Tape feeders are pushed by hand onto a plate that has to line up 52 of them at 16 mm pitch, symmetrically about its middle (x = 0); 120 plates are needed a year. Each feeder slides on the top face (z = 0) on a tee with a stem 4.9 mm wide and a head 7.4 mm wide from z = -3 to -5.3, until its nose meets a stop rail that is fixed to the plate's rear face (y = 0), and a key on the nose enters a slot in the rail's top, which holds the feeder upright; there a sprung wedge drops up to 1.8 mm below the top and pulls against an edge 366 mm in front of the rail. The plate rests at z = -25 on posts at x = ±438, 24 mm wide and 380 mm deep, and on one at x = 0, 18 mm wide, from y = -380 to -220; a full row weighs an estimated 100 kg, and covers stand at x = ±478. Two sheets are screwed to the plate with M5 screws at x = ±300: a tape guard to its underside at y = -198, and, where stations stay empty, a blank to its front face at z = -16.

Every feeder's foot takes its place along x from this plate, and its nose from the stop rail on the rear face, so slots and rear face must agree. Along x the rail's screws leave it 0.3 mm either way, so they are tightened with a feeder pushed home at each end of the row. I mill all 52 tee slots and the face for the stop rail in one set-up, from 6061 plate. It is hard-anodised, because feeders slide on it at every change of tape.

Each slot is 5 mm wide at the top and 8 mm below, under lips 2.8 mm thick. The stem has 0.1 mm of play, and the head 0.2 mm under the lips. Between the heads of two slots 8 mm of metal remain.

A groove 8 mm wide and 2 mm deep crosses the plate near the front. Its front edge, 366 mm from the rail, is what the wedges pull against.

The plate is 25 mm thick, which leaves 19 mm under the slots.

Five M8 screws go down through the posts. The middle one lies between two slots closer together than its head, so its recess is 15 mm deep. The head then ends 1.2 mm below the slots' floor, and the tees pass over it.

The model, in build123d:

```python
"""Bank plate, drawn where it stands in the machine: the brief's y = 0 is y = -520 here, and its z = 0 is z = 787."""

from typing import NamedTuple
from build123d import *

BACK = (0, 1, 0)
FRONT = (0, -1, 0)
UP = (0, 0, 1)
DOWN = (0, 0, -1)
PITCH = {3: 0.5, 4: 0.7, 5: 0.8, 6: 1, 8: 1.25, 10: 1.5, 16: 2, 20: 2.5, 30: 3.5}
CLEARANCE = {3: 3.4, 4: 4.5, 5: 5.5, 6: 6.6, 8: 9, 10: 11, 16: 17.5}
CAP_HEAD = {3: (5.5, 2.5), 4: (7, 3), 5: (8.5, 4), 6: (10, 5), 8: (13, 6), 10: (16, 8), 16: (24, 14)}  # across, key


class Screws(NamedTuple):
    """A set of like screws: the heads bear at seats and face out, grip is what they clamp, sink the counterbore's depth."""
    d: int
    length: int
    grip: float
    out: tuple
    seats: list
    sink: float = 0
    head: str = "Cap"


def about(half, middle=0):
    return (middle - half, middle + half)


def mid(span):
    return (span[0] + span[1]) / 2


def row(count, pitch, middle=0):
    return [middle + (k - (count - 1) / 2) * pitch for k in range(count)]


def grid(xs, ys, zs):
    xs, ys, zs = (v if isinstance(v, (list, tuple)) else [v] for v in (xs, ys, zs))
    return [(x, y, z) for x in xs for y in ys for z in zs]


SHEET = 2
STATION_PITCH = 16
STATIONS = 52
BASE_Z = (110, 605)
DECK = BASE_Z[1]
STATIONS_X = row(STATIONS, STATION_PITCH)
SOLE_Y = (-910, -520)
SOLE_Z = (DECK, 649)
BANK_X, BANK_Y, BANK_Z = 450, (-900, SOLE_Y[1]), (762, 787)
POST_T = 24
MID_POST_Y = (BANK_Y[0], -740)
POSTS_X = about(BANK_X - POST_T / 2)
KEY_W, KEY_H, KEY_HEAD_W, KEY_LIP = 5, 5.8, 8, 2.8  # the tee slots
LATCH_Y = (-886, -878)
LATCH_GROOVE = 2
STOP_RAIL_T = 15
BLANK_SCREWS = Screws(5, 10, SHEET, FRONT, grid(about(300), BANK_Y[0] - SHEET, 771), head="Button")
POST_SCREWS = Screws(8, 140, 123, UP, grid(POSTS_X, (-830, -620), SOLE_Z[1] + 123) + grid(0, mid(MID_POST_Y), SOLE_Z[1] + 123), 15)
STOP_RAIL_SCREWS = Screws(6, 25, STOP_RAIL_T, BACK, grid(row(3, 384), BANK_Y[1] + STOP_RAIL_T, 772))
TAPE_GUARD_SCREWS = Screws(5, 10, SHEET, DOWN, grid(about(300), -718, BANK_Z[0] - SHEET), head="Button")
CUT = Mode.SUBTRACT
LOW = (Align.CENTER, Align.CENTER, Align.MIN)


def block(x, y, z, mode=Mode.ADD):
    with Locations((mid(x), mid(y), mid(z))):
        Box(*(abs(b - a) for a, b in (x, y, z)), mode=mode)


def boss(places, way, d, length, mode=Mode.ADD):
    with Locations(*[Plane(p, z_dir=way).location for p in places]):
        Cylinder(d / 2, length, align=LOW, mode=mode)


def drill(places, way, d, depth):
    boss(places, way, d, depth, CUT)


def under(screws, depth):
    return [tuple(Vector(p) - Vector(screws.out) * depth) for p in screws.seats]


def clear(*sets):
    """Clearance holes and counterbores for screws that pass through the part."""
    for s in sets:
        drill(under(s, s.grip), s.out, CLEARANCE[s.d], s.grip)
        if s.sink:
            drill(s.seats, s.out, CAP_HEAD[s.d][0] + 1, s.sink)


def tap(*sets):
    """Tapped holes: the thread runs 1.5 pitches past the screw's tip, and the core hole 2 more."""
    for s in sets:
        pitch, way = PITCH[s.d], -Vector(s.out)
        drill(under(s, s.grip), way, s.d, s.length - s.grip + 1.5 * pitch)
        drill(under(s, s.grip), way, round(s.d - pitch, 1), s.length - s.grip + 3.5 * pitch)


with BuildPart() as plate:
    block(about(BANK_X), BANK_Y, BANK_Z)
    with Locations(*grid(STATIONS_X, mid(BANK_Y), BANK_Z[1] - KEY_H)):
        Box(KEY_W, BANK_Y[1] - BANK_Y[0], KEY_H, align=LOW, mode=CUT)
        Box(KEY_HEAD_W, BANK_Y[1] - BANK_Y[0], KEY_H - KEY_LIP, align=LOW, mode=CUT)
    block(about(BANK_X), LATCH_Y, (BANK_Z[1] - LATCH_GROOVE, BANK_Z[1]), CUT)  # the feeders' latches drop in here
    clear(POST_SCREWS)
    tap(STOP_RAIL_SCREWS, TAPE_GUARD_SCREWS, BLANK_SCREWS)

result = plate.part
```
